Oil at 16 MPa and up to 100 L/min reaches an underwater crawler through a hose from its left, and must be led down to a fitting in the deck. Take the line's lower end, 9 mm deep in that upright fitting, as datum. A clamp holds the line 71 mm above it. The upper end lies 94.6 mm to the left and 215.6 mm up, and points left and 30° below level; there a 0.85 kg quick coupling covers the last 20 mm. Both fittings take 3/4 inch tube with biting ferrules. The line stands in the open, in muddy fresh water, and 40 a year are needed.

Above the clamp nothing but the line itself holds the coupling in place, so it is a stiff bent steel tube; a hose would sag. The fittings set 19.05 mm outside. With a 2 mm wall the stress is 16 × 17.05 / (2 × 2) = 68 MPa, against a yield of 215 for 304. The bore is 15 mm and the oil runs at 9.4 m/s; that is fast, but I accept it over a run this short.

The tube rises straight for 201 mm, which gives nut and clamp a straight seat. One bend of 120°, at 40 mm radius on the centre line, turns it over to the left and down. A straight 40 mm follows: 20 mm go under the coupling, and 20 mm keep the ferrule away from the bend. A single bend in one plane needs one setting on the bender. The outside is painted, except for the last 20 mm at each end, which are masked: there the ferrules must bite and seal on bare steel, as paint under them could let the joint leak or the tube slip out at 16 MPa. Nut and coupling cover the bare ends.

The model, in build123d:

```python
"""Pressure pipe."""

from functools import cache
from build123d import *

OIL_D = 19.05
OIL_BEND = 40
PRESSURE_RISE = 201
PRESSURE_TURN = 120
PIPE_TAIL = 40


def discs(d, points=((0, 0),)):
    with BuildSketch() as sketch, Locations(*points):
        Circle(d / 2)
    return sketch.sketch


def oil_pipe(path, d=OIL_D, wall=2):
    with BuildPart() as part:
        sweep(Plane(path @ 0, z_dir=path % 0) * (discs(d) - discs(d - 2 * wall)), path)
    return part.part


def crook(rise, angle, tail=PIPE_TAIL):
    """Up from the deck, then bent over toward -x."""
    with BuildLine(Plane.XZ) as path:
        foot = Line((0, 0), (0, rise))
        bend = CenterArc((-OIL_BEND, rise), OIL_BEND, 0, angle)
        PolarLine(bend @ 1, tail, direction=bend % 1)
    return path.wire()


@cache
def make_pressure_pipe():
    return oil_pipe(crook(PRESSURE_RISE, PRESSURE_TURN))


result = make_pressure_pipe()
```
